A small gear on the motor shaft drives two large gears, one on each side, at one seventh of its speed. Datum is the shaft's tip.

- **Shaft:** 4 mm diameter, with a flat 1.6 mm from the axis running 12 mm back from the tip, and an M2.5 thread in its end.
- **Large gears:** 56 teeth, module 1, 20° pressure angle, profile shift −0.4, tip diameter 57 mm, centres 32 mm away. Their teeth span from 0.9 mm ahead of the tip to 4.9 mm behind it.
- **Behind:** two fixed screw heads beside the shaft end 11 mm behind the tip.

The shaft turns at 188 rpm and gives at most 0.108 N m, when a child stalls the mechanism. Pupils fit the gear last, from the front, with both large gears already in place. It runs dry. 10,000 a year.

One seventh of 56 is 8 teeth. So few teeth are weak at the root, so I shift the profile by +0.4, which the large gears' −0.4 matches at 32 mm centres. The tip diameter is 10.4 mm. Between tooth root and bore only 1.2 to 1.3 mm remains, so I mould it in glass-filled nylon for stiffness.

The mesh needs under 6 mm of length, but the shaft's flat needs more. The toothed part is 11.7 mm long and stops 0.6 mm before the screw heads, so the D-shaped bore grips 10.4 mm of flat. At 0.108 N m that is about 22 MPa at the flat's edge if the whole length bears. So the bore has no draft: it measures 4.04 mm across and 1.62 mm from axis to flat over all 10.4 mm. A draft of 0.6° would open it by 0.11 mm toward the rear, while the nylon gives only about 0.01 mm at that pressure. If only the front 3 mm bears, the flat's edge sees 75 MPa, too much for moist nylon under repeated stalls. The bore's core is polished lengthwise, and a sleeve round it pushes the gear off.

The rear tooth ends are bevelled by 0.7 mm, and the bore has a lead-in, to find both meshes and the shaft together. A 1.8 mm flange closes the front and takes the screw's head. The screw passes a 2.8 mm hole.

CAD program (FreeCAD, mm):

```python
"""Pinion. The teeth run back from the flange at z = 0, with the shaft's flat under them.
+z points to the front; the shaft's tip, the brief's datum, lies at z = -1.3."""

from math import acos, cos, degrees, pi, radians, sin, sqrt, tan
import FreeCAD as App
import Part
from FreeCAD import Vector

HEAD_H = 3
STRIP_T = 4
THIN_SPACER, LONG_SPACER = 3, 10
WASHER_T = 0.8
LEAD_IN = 0.3  # at the mouths of holes and bores
PLAY = 0.1  # each side of a strip that swings, set by its lock nut
FINE_DRAFT = 0.6
MODULE = 1
PRESSURE_ANGLE = 20
SHIFT = 0.4  # added to the pinion, taken from the gear
BACKLASH = 0.16
PINION_TEETH = 8
PINION_D = 10.4
SEAT_PLAY = 0.04
PINION_DEDENDUM = 1.1
PINION_FLANGE_D, PINION_FLANGE = 10.4, 1.8
PINION_LEAD_IN, PINION_GAP = 0.8, 0.6  # at the teeth's rear end
SHAFT_D = 4
SHAFT_FLAT = 1.6
SHAFT_L = 20
BRACKET_T = 2
WING_Y = -STRIP_T - WASHER_T - PLAY
MOTOR_Y = -STRIP_T + BRACKET_T
DRIVE_Y = -2 * STRIP_T  # the front of the strip that carries motor and axles; the mesh is set within its holes' play before the screws are tightened
LINK_Y = WING_Y - STRIP_T - 2 * LONG_SPACER - PLAY
GEAR_FRONT = LINK_Y + PLAY + 2 * THIN_SPACER
PINION_FRONT = GEAR_FRONT - 0.4
PINION_SEAT = MOTOR_Y - SHAFT_L - PINION_FRONT  # from the teeth's front end to the shaft's tip
PINION_W = DRIVE_Y - HEAD_H - PINION_GAP - PINION_FRONT


def polar(r, angle):
    return Vector(r * cos(radians(angle)), r * sin(radians(angle)), 0)


SIDES = (-1, 1)


def teeth(count, shift, tip_d, dedendum):
    """An involute outline with a tooth on +x."""
    pitch_r, alpha = MODULE * count / 2, radians(PRESSURE_ANGLE)
    base_r, root_r = pitch_r * cos(alpha), pitch_r + (shift - dedendum) * MODULE
    thick = MODULE * (pi / 2 + 2 * shift * tan(alpha)) - BACKLASH / 2

    def half_angle(r):
        roll = acos(min(base_r / r, 1))
        return degrees(thick / (2 * pitch_r) + tan(alpha) - alpha - tan(roll) + roll)

    start = max(base_r, root_r)
    radii = [start + (tip_d / 2 - start) * f for f in (0, 0.45, 1)]
    edges = []
    for k in range(count):
        at, step = k * 360 / count, 360 / count
        flanks = []
        for s in SIDES:
            flank = [Part.Arc(*[polar(r, at + s * half_angle(r)) for r in radii]).toShape()]
            if root_r < start:
                flank = [Part.makeLine(polar(root_r, at + s * half_angle(start)), polar(start, at + s * half_angle(start)))] + flank
            flanks.append(flank)
        tip = Part.Arc(*[polar(tip_d / 2, at + s * half_angle(tip_d / 2)) for s in (-1, 0, 1)]).toShape()
        root = Part.Arc(*[polar(root_r, at + a) for a in (half_angle(start), step / 2, step - half_angle(start))]).toShape()
        edges += flanks[0] + [tip] + flanks[1][::-1] + [root]
    return Part.Wire(edges)


def d_section(d, flat):
    y = sqrt((d / 2) ** 2 - flat ** 2)
    top, bottom = Vector(flat, y, 0), Vector(flat, -y, 0)
    arc = Part.Arc(top, Vector(-d / 2, 0, 0), bottom).toShape()
    return Part.Face(Part.Wire([arc, Part.makeLine(bottom, top)]))


r, bore = PINION_D / 2, (SHAFT_D + SEAT_PLAY) / 2
rear = Vector(0, 0, -PINION_W)

outline = teeth(PINION_TEETH, SHIFT, PINION_D, PINION_DEDENDUM)
rear_outline = outline.makeOffset2D(-PINION_W * tan(radians(FINE_DRAFT)), 2).translated(rear)
part = Part.makeLoft([outline, rear_outline], True, True)

# lead-ins for the two meshes and the shaft
corners = [(r - PINION_LEAD_IN, 0), (r, 0), (r, PINION_LEAD_IN), (r - PINION_LEAD_IN, 0)]
triangle = Part.Face(Part.makePolygon([Vector(x, 0, z - PINION_W) for x, z in corners]))
part = part.cut(triangle.revolve(Vector(0, 0, 0), Vector(0, 0, 1), 360))
part = part.cut(Part.makeCone(bore + LEAD_IN, 0, bore + LEAD_IN, rear))

flange = Part.makeCylinder(PINION_FLANGE_D / 2, PINION_FLANGE)
front_edge = [e for e in flange.Edges if e.BoundBox.ZMin > PINION_FLANGE / 2]
flange = flange.makeFillet(0.6, front_edge)
part = part.fuse(flange).removeSplitter()

seat = d_section(2 * bore, SHAFT_FLAT + SEAT_PLAY / 2).translated(rear)
part = part.cut(seat.extrude(Vector(0, 0, PINION_W - PINION_SEAT)))  # no draft, so that the flat bears over its whole length
part = part.cut(Part.makeCylinder(1.4, PINION_W + PINION_FLANGE, rear))

result = part.removeSplitter()
Part.show(result)
```
